- Spindle of a spin coater: carries the motor's armature and the wafer chuck, and leads vacuum from its lower end to its top.
- Heights in mm from the lower end:
  - floating vacuum bush, 6.35 bore, 1 to 14
  - encoder hub, 10.04 bore, 16.5 to 23
  - bearing 6000 (10 bore), 30 to 38
  - armature, 12 bore, bonded, 43 to 98
  - bearing 6003 (17 bore), 101 to 111
  - chuck adapter, 17 bore, 140 to 169, with an O-ring at 158 and two opposed M4 set screws at 146
- 12,000 rpm; peak torque 0.35 N m; 60 N of bearing preload.
- An off-centre wafer pulls sideways with up to 20 N at 187.
- Suction of up to 0.9 bar, which may carry solvent vapour.
- 400 a year.

Vacuum has to pass through the middle of a spindle that runs at 12,000 rpm. The shaft is 303 stainless: it machines well, which helps with a 3.5 mm bore 169 mm long, and solvent vapour doesn't rust it. It is drilled first, then turned and ground on centres in that bore, so all seats run true to it.

A 20 mm collar locates armature and upper bearing. From there the seats only get smaller toward both ends, so every part slides on from an end. The bearing seats are 10.005 and 17.005 mm, a light press. The lengths before them are 0.03 mm under the bearings' bores, so each bearing is pressed only over its own seat.

The tail is 6.3 mm thick, which keeps the bush's rubbing speed to π × 6.3 mm × 200/s = 4 m/s. Two flats, 0.5 mm deep, take the set screws.

The weakest loaded section is the 11.57 mm relief under the collar: 1,440 N mm / 151 mm³ = 10 MPa in bending.

The model, in build123d:

```python
"""Shaft. Hollow for the vacuum; ground between centres. The armature is bonded on its seat, against the collar."""

from build123d import *

EDGE = 0.5
DOME_Z = 192
FIELD_H = 60
TOP_BELL_H = 16
BOTTOM_BELL_H = 14
DECK_T = 4
DECK_DOWN = 6
DECK_Z = DOME_Z - DECK_DOWN - DECK_T
FIELD_Z = DECK_Z - TOP_BELL_H - FIELD_H
MOTOR_Z = FIELD_Z - BOTTOM_BELL_H
TOP_BEARING, BOTTOM_BEARING = (17, 22.8, 35, 10), (10, 15.1, 26, 8)  # 6003 and 6000: bore, inner ring, outside, width
TOP_BEARING_Z, BOTTOM_BEARING_Z = DECK_Z - 14, MOTOR_Z + 5
SHAFT_Z, SHAFT_L, SHAFT_BORE, TAIL_D, TAIL_L, ARMATURE_SEAT_D, COLLAR_D, COLLAR_H = 67, 169, 3.5, 6.3, 15, 12, 20, 3
BEARING_GRIP = 0.005
SHAFT_SLIP = 0.03
RELIEF = 0.2
RELIEF_L = 2
CENTRE_D = 4.2
SET_SCREW_Z = 213
FLAT_R = 8
FLAT_L = 8
UP = (Align.CENTER, Align.CENTER, Align.MIN)
FLIP = Rot(180, 0, 0)
TO_RIGHT = Rot(0, 90, 0)


def lift(z):
    return Pos(0, 0, z)


def on_circle(r, count, z=0, start=0):
    return [Rot(0, 0, start + 360 * k / count) * Pos(r, 0, z) for k in range(count)]


def outline(points, plane=Plane.XZ):
    """A closed sketch through corners (u, v), or (u, v, radius) where they are rounded."""
    with BuildSketch(plane) as sketch:
        Polygon(*[point[:2] for point in points], align=None)
        for u, v, radius in (point for point in points if len(point) == 3):
            fillet(sketch.vertices().sort_by_distance((u, v, 0))[0], radius)
    return sketch.sketch


def turned(points, mode=Mode.ADD):
    revolve(outline(points), Axis.Z, mode=mode)


def relieved(r, shoulder, way):
    """Corners of the grinding relief where a seat of radius r meets its shoulder, from the seat on; way points along the seat."""
    return [(r, shoulder + way * RELIEF_L), (r - RELIEF, shoulder + way * (RELIEF_L - 4 * RELIEF)), (r - RELIEF, shoulder)]


low_z, collar_z = BOTTOM_BEARING_Z - SHAFT_Z, TOP_BEARING_Z - SHAFT_Z
seat_z, under_z, nose_z = low_z + BOTTOM_BEARING[3], collar_z - COLLAR_H, collar_z + TOP_BEARING[3]
low_r, top_r = ((bearing[0] + BEARING_GRIP) / 2 for bearing in (BOTTOM_BEARING, TOP_BEARING))
disc_r, nose_r = ((bearing[0] - SHAFT_SLIP) / 2 for bearing in (BOTTOM_BEARING, TOP_BEARING))
seat_r = (ARMATURE_SEAT_D - SHAFT_SLIP) / 2
with BuildPart() as shaft:
    turned([(0, 0), (TAIL_D / 2 - 0.3, 0), (TAIL_D / 2, 0.8), (TAIL_D / 2, TAIL_L), (disc_r - EDGE, TAIL_L), (disc_r, TAIL_L + EDGE),
            (disc_r, low_z - 1), (low_r, low_z), *relieved(low_r, seat_z, -1), (seat_r - RELIEF, seat_z), (seat_r, seat_z + 1),
            *relieved(seat_r, under_z, -1), (COLLAR_D / 2, under_z), (COLLAR_D / 2, collar_z), *relieved(top_r, collar_z, 1)[::-1],
            (top_r, nose_z), (nose_r, nose_z + 1), (nose_r, SHAFT_L - 2), (nose_r - 0.7, SHAFT_L), (0, SHAFT_L)])
    with Locations(FLIP, lift(SHAFT_L)):
        CounterSinkHole(SHAFT_BORE / 2, CENTRE_D / 2, SHAFT_L / 2, 60)
    with Locations(*[seat * TO_RIGHT for seat in on_circle(FLAT_R, 2, SET_SCREW_Z - SHAFT_Z)]):
        Box(FLAT_L, FLAT_L, 1, align=UP, mode=Mode.SUBTRACT)

result = shaft.part
```
